When someone forces a robot's nodding head, the drive must slip instead of stripping its servo. This piece links the servo in the head to a yoke on the neck, and is the head's pivot on that side. Distances along the axis from the servo's ears, in mm.

- Servo: 20-tooth spline, 4.9 diameter, from 7.5 to 11.5, with an M2 thread in its end.
- Yoke arm, glass-filled nylon: bore 8.55, from 8 to 13.
- Six yoke fingers run from 13 to 24.6. At the tips they form a hexagon 9 across flats and 12.2 outside. Two C-springs, 0.65 thick, squeeze them and must not slide off.
- Hold 0.25 N m, slip near 0.45; for that the fingers should lift 0.3. The faces are greased.
- Carries 16 N sideways when the robot is snatched up.
- Fitted from outside, after the head is in place.
- 20,000 a year.

The piece is shaft, cam and cap in one, and slides through the fingers onto the spline from outside. Acetal runs well in glass-filled nylon with grease, and injection moulding forms the fine spline socket at no extra cost per piece.

A full hexagon 9 mm across flats measures 10.4 over its corners and would lift the fingers 0.7. I cut the corners to 9.6, and (9.6 − 9)/2 gives the 0.3 asked for. Only the outermost 2.5 mm has these corners, so they work at the springy finger tips and not at the stiff roots.

Further in, the piece is a round journal that starts at 8.4 mm, for the yoke's bore. A 1.5 mm web sits on the end of the spline, and the M2 screw clamps it from inside a deep well. The outer flange, 13.5 mm across, overlaps the springs and also keeps the head from moving off its pivot.

The model, in FreeCAD:

```python
"""Tilt hexagon. Goes in through the yoke's fingers onto the servo's spline, and is the head's trunnion on that side; z as on the servo."""

import math
import FreeCAD as App
import Part
from FreeCAD import Vector

DRAFT = 0.6  # ribs, bosses and bores
SPLINE_Z = 7.5
SPLINE_TOP = 11.5
SPLINE_D = 4.9
SPLINE_TEETH = 20
HORN_WEB = 1.5
CLUTCH_AF = 9
CLUTCH_D = 12.2
CLUTCH_FINGER = 11.6
CLUTCH_CAM = (9, 11.5)
YOKE_ARM = (19, 24)
TILT_SERVO_X = YOKE_ARM[1] - HORN_WEB - SPLINE_TOP
TILT_TIPS, TILT_CORNERS, TILT_JOURNAL = YOKE_ARM[1] + CLUTCH_FINGER, 9.6, 8.4
Z = Vector(0, 0, 1)


def tan(angle):
    return math.tan(math.radians(angle))


def polar(radius, angle):
    return radius * math.cos(math.radians(angle)), radius * math.sin(math.radians(angle))


def half_section(*points):
    """Radius and z of a round piece, to be revolved about Z."""
    corners = [Vector(r, 0, z) for r, z in points]
    return Part.Face(Part.makePolygon(corners + corners[:1]))


def rod(at, way, d, length, draft=0.0):
    """A round post or bore, d across where it starts, that widens by its draft."""
    if draft:
        return Part.makeCone(d / 2, d / 2 + length * tan(draft), length, at, way)
    return Part.makeCylinder(d / 2, length, at, way)


def serration(z, tip, deep, teeth):
    points = [Vector(*polar(tip - deep * (k % 2), 180 * k / teeth), z) for k in range(2 * teeth)]
    return Part.Face(Part.makePolygon(points + points[:1]))


def spline_teeth(z, play=0.0):
    """The serration of a servo's output."""
    return serration(z, SPLINE_D / 2 + play, 0.3, SPLINE_TEETH)


UNDER = App.Rotation(Vector(1, 0, 0), 180)


def hexagon(z, length):
    """The clutch's hexagon, which narrows by the draft from z upward."""
    ends = [(CLUTCH_AF, z), (CLUTCH_AF - 2 * length * tan(DRAFT), z + length)]
    wires = []
    for flats, at in ends:
        points = [Vector(*polar(flats / math.sqrt(3), 60 * k + 30), at) for k in range(6)]
        wires.append(Part.makePolygon(points + points[:1]))
    return Part.makeLoft(wires, True, True)


journal, corner, web = TILT_JOURNAL / 2, TILT_CORNERS / 2, SPLINE_TOP + HORN_WEB
flange = TILT_TIPS - TILT_SERVO_X + 0.2
cam, nose = flange - (CLUTCH_CAM[1] - CLUTCH_CAM[0]), SPLINE_Z + 0.3

profile = half_section((0, nose), (journal - 0.35, nose), (journal, nose + 0.4), (journal + 0.13, cam - 0.6), (corner - 0.03, cam + 0.3), (corner, flange), (0, flange))
driver = profile.revolve(Vector(0, 0, 0), Z, 360)
flats = hexagon(0, flange - nose)
flats.Placement = App.Placement(Vector(0, 0, flange), UNDER)
driver = driver.common(flats)
driver = driver.fuse(rod(Vector(0, 0, flange), Z, CLUTCH_D + 1.3, 1.2, -3)).removeSplitter()  # keeps the springs on the fingers, and the head in the yoke
driver = driver.cut(spline_teeth(SPLINE_TOP, 0.02).extrude(Vector(0, 0, -5)))
driver = driver.cut(rod(Vector(0, 0, SPLINE_TOP - 1), Z, 2.3, 4))
driver = driver.cut(rod(Vector(0, 0, web), Z, 4.8, flange + 2 - web, DRAFT))

result = driver
Part.show(result)
```
